Design the lid for a 96-well culture plate. It keeps dust and neighbouring samples' condensate out, yet lets incubator gas reach every well at 37 °C. Light must pass through it.

Heights are from the bench, positions from the plate's centre. The plate's upper wall is 123.6 x 81.6 mm at its shoulder, height 6.1, and leans in 2° a side up to a 1 mm wide rim at 14.35. Its back left corner is cut 5.7 at 45°. The rim is stiffened at x = 0, ±36 on the long sides and y = ±27 on the ends. Well rims are 7.9 across at 14.35 and 8.1 at 13.35, on a 12 x 8 grid of 9 mm pitch.

Another plate stands on top, its foot 127.76 x 85.48 outside with a 1.5 wall, clear inside for 1.3 up. Allow 10 N for the stack. Lidded sets are spun at 1,000 g.

The lid must fit one way only and lift off at under 0.5 N. Stay below 19 mm overall. Quantity: 2,000,000 a year.

Gas has to pass while drops stay put, so the lid rests on ten pads, 0.4 mm high, at the stiffened points of the rim. Rings of 8.6 bore hang 0.7 from the ceiling and reach 0.3 below the well rims, which leaves no straight path between wells.

It is injection moulded in clear medical polystyrene with a 1.2 panel. At 18.5 g it lifts at 0.18 N. In a spin the panel sags onto the well rims.

The skirt follows the plate's 2° draft with 0.53 of room a side and ends 0.75 above the shoulder. Legs beside the pads cut the play to 0.21, and steep ramps under them let the lid sink by its weight. The cut corner blocks it when turned half round.

On top, a 1 mm ridge locates the next foot with 0.3 play a side, and the foot stands on the ledge outside it. The hot tip parts in a 0.4 deep central dimple, with a swelling under it. Seated, the top is at 16.85.

The model, in CadQuery:

```python
"""Lid, the way up it is used: z = 0 is the skirt's lower edge, 6.85 above the bench when seated; x points right, y to the back."""

import cadquery as cq
from math import radians, sqrt, tan

WALL = 1.2
WALL_DRAFT = 2
EDGE_R = 0.3
LID_ROOT_R = 0.8
LEAST_CORNER_R = 1.0
FOOT_L = 127.76
FOOT_W = 85.48
FOOT_WALL = 1.5  # of the plate that stands on top; the ridge fits inside it
RIM_DRAFT = 15
COLUMNS, ROWS, PITCH = 12, 8, 9
SIDE_STATIONS, END_STATIONS = (-36, 0, 36), (-27, 27)
LID_L, LID_W, LID_H, LID_R = 127, 85, 10, 3
LID_CUT = 6.7
SKIRT_H = 9  # to the stacking ledge
CEILING_Z = 7.9
PANEL_Z = CEILING_Z + WALL
STACK_PLAY = 0.3  # a side, between the stacking ridge and the foot of the next plate
RIDGE_L, RIDGE_W = FOOT_L - 2 * (FOOT_WALL + STACK_PLAY), FOOT_W - 2 * (FOOT_WALL + STACK_PLAY)
RIDGE_R, RIDGE_CUT, RIDGE_T = 1.8, 5.8, 1.0
RIDGE_LEAD = 0.5  # the round edge that leads the next plate's foot over the ridge
RING_ID, RING_OD = 8.6, 9.4
RING_H, RING_DRAFT = 0.7, 5  # each ring reaches down past its well's rim, so vapour has no straight way out
PAD_REACH, PAD_W = 3.4, 1.2
VENT_GAP = 0.4  # height of the pads, which hold the ceiling clear of the wells
GUIDE_H, GUIDE_T = 3, 0.3  # the leg of each rib that centres the rings on the rims
GUIDE_LEAD = 2  # the ramp under each leg, steep enough for the lid to sink by its weight
DIMPLE_D, DIMPLE_H = 2.8, 0.4  # keeps the gate mark below the panel


def lean(height, angle):
    """How far a drafted face moves in over this height."""
    return height * tan(radians(angle))


def outline(length, width, radius, cut, inset=0):
    """A round-cornered rectangle, with its A1 corner cut off, drawn in all round by inset."""
    return (
        cq.Sketch()
        .rect(length - 2 * inset, width - 2 * inset)
        .vertices("<X and >Y")
        .chamfer(cut - (2 - sqrt(2)) * inset)
        .reset()
        .vertices()
        .fillet(max(radius - inset, LEAST_CORNER_R))
        .reset()
    )


def wells(solid):
    """The solid, repeated on the axis of every well."""
    return cq.Workplane("XY").rarray(PITCH, PITCH, COLUMNS, ROWS).eachpoint(lambda place: solid.moved(place))


def stations(length, width):
    """The stations on the long sides and on the ends of a rectangle; each one's y axis points outward."""
    def station(turn, x, y):
        return cq.Location((0, 0, 0), (0, 0, 1), turn) * cq.Location((x, y, 0))

    sides = [station(turn, x, width / 2) for turn in (0, 180) for x in SIDE_STATIONS]
    ends = [station(turn, y, length / 2) for turn in (90, 270) for y in END_STATIONS]
    return sides + ends


def spacer_rib():
    """An L between ceiling and skirt: the pad rests on the plate's rim, the leg centres the skirt."""
    skirt = -WALL - lean(CEILING_Z, WALL_DRAFT)
    pad_z, leg_z = CEILING_Z - VENT_GAP, CEILING_Z - GUIDE_H
    top, foot = PAD_W / 2, PAD_W / 2 - lean(CEILING_Z, WALL_DRAFT)
    drafted = (
        cq.Workplane("XZ")
        .polyline([(-foot, 0), (foot, 0), (top, CEILING_Z), (-top, CEILING_Z)])
        .close()
        .extrude(2 * PAD_REACH)
    )
    rib = (
        cq.Workplane("YZ")
        .polyline([
            (-WALL, CEILING_Z),
            (-PAD_REACH, CEILING_Z),
            (-PAD_REACH + lean(VENT_GAP, RIM_DRAFT), pad_z),
            (skirt - GUIDE_T, pad_z),
            (skirt - GUIDE_T + lean(pad_z - leg_z, WALL_DRAFT), leg_z),
            (-WALL, leg_z - GUIDE_LEAD),
        ])
        .close()
        .extrude(PAD_W, both=True)
        .intersect(drafted)
    )
    return rib.solids().val()


# Skirt, with the ledge on which the next plate of a stack stands
lid = (
    cq.Workplane("XY")
    .placeSketch(outline(LID_L, LID_W, LID_R, LID_CUT))
    .extrude(SKIRT_H, taper=WALL_DRAFT)
    .faces(">Z")
    .edges()
    .fillet(EDGE_R / 2)
)

# Stacking ridge round the sunk panel
ridge = (
    cq.Workplane("XY", origin=(0, 0, SKIRT_H))
    .placeSketch(outline(RIDGE_L, RIDGE_W, RIDGE_R, RIDGE_CUT))
    .extrude(LID_H - SKIRT_H, taper=WALL_DRAFT)
)
panel = (
    cq.Workplane("XY", origin=(0, 0, LID_H))
    .placeSketch(outline(RIDGE_L, RIDGE_W, RIDGE_R, RIDGE_CUT, RIDGE_T))
    .extrude(PANEL_Z - LID_H, taper=RIM_DRAFT)
)
lid = lid.union(ridge).faces(">Z").edges().fillet(RIDGE_LEAD).cut(panel)

# The hollow that goes over the plate
hollow = (
    cq.Workplane("XY")
    .placeSketch(outline(LID_L, LID_W, LID_R, LID_CUT, WALL))
    .extrude(CEILING_Z, taper=WALL_DRAFT)
)
lid = (
    lid.cut(hollow)
    .faces(cq.selectors.NearestToPointSelector((0, 0, CEILING_Z)))
    .edges()
    .fillet(LID_ROOT_R)
)

# Condensation rings, one round each well's rim
slope = lean(RING_H, RING_DRAFT)
ring_base = cq.Vector(0, 0, CEILING_Z - RING_H)
lid = lid.union(wells(cq.Solid.makeCone(RING_OD / 2 - slope, RING_OD / 2, RING_H, ring_base)))
lid = lid.cut(wells(cq.Solid.makeCone(RING_ID / 2 + slope, RING_ID / 2, RING_H, ring_base)))

# Spacer ribs: gas passes between them
rib = spacer_rib()
lid = lid.union(cq.Workplane("XY").newObject([rib.moved(place) for place in stations(LID_L, LID_W)]))

# Gate dimple, with a swelling beneath it that keeps the wall even
dimple = cq.Solid.makeCone(DIMPLE_D / 2 - DIMPLE_H, DIMPLE_D / 2, DIMPLE_H)
lid = lid.cut(cq.Workplane(obj=dimple.translate(cq.Vector(0, 0, PANEL_Z - DIMPLE_H))))
lid = lid.union(cq.Workplane(obj=dimple.translate(cq.Vector(0, 0, CEILING_Z - DIMPLE_H))))

result = lid
```
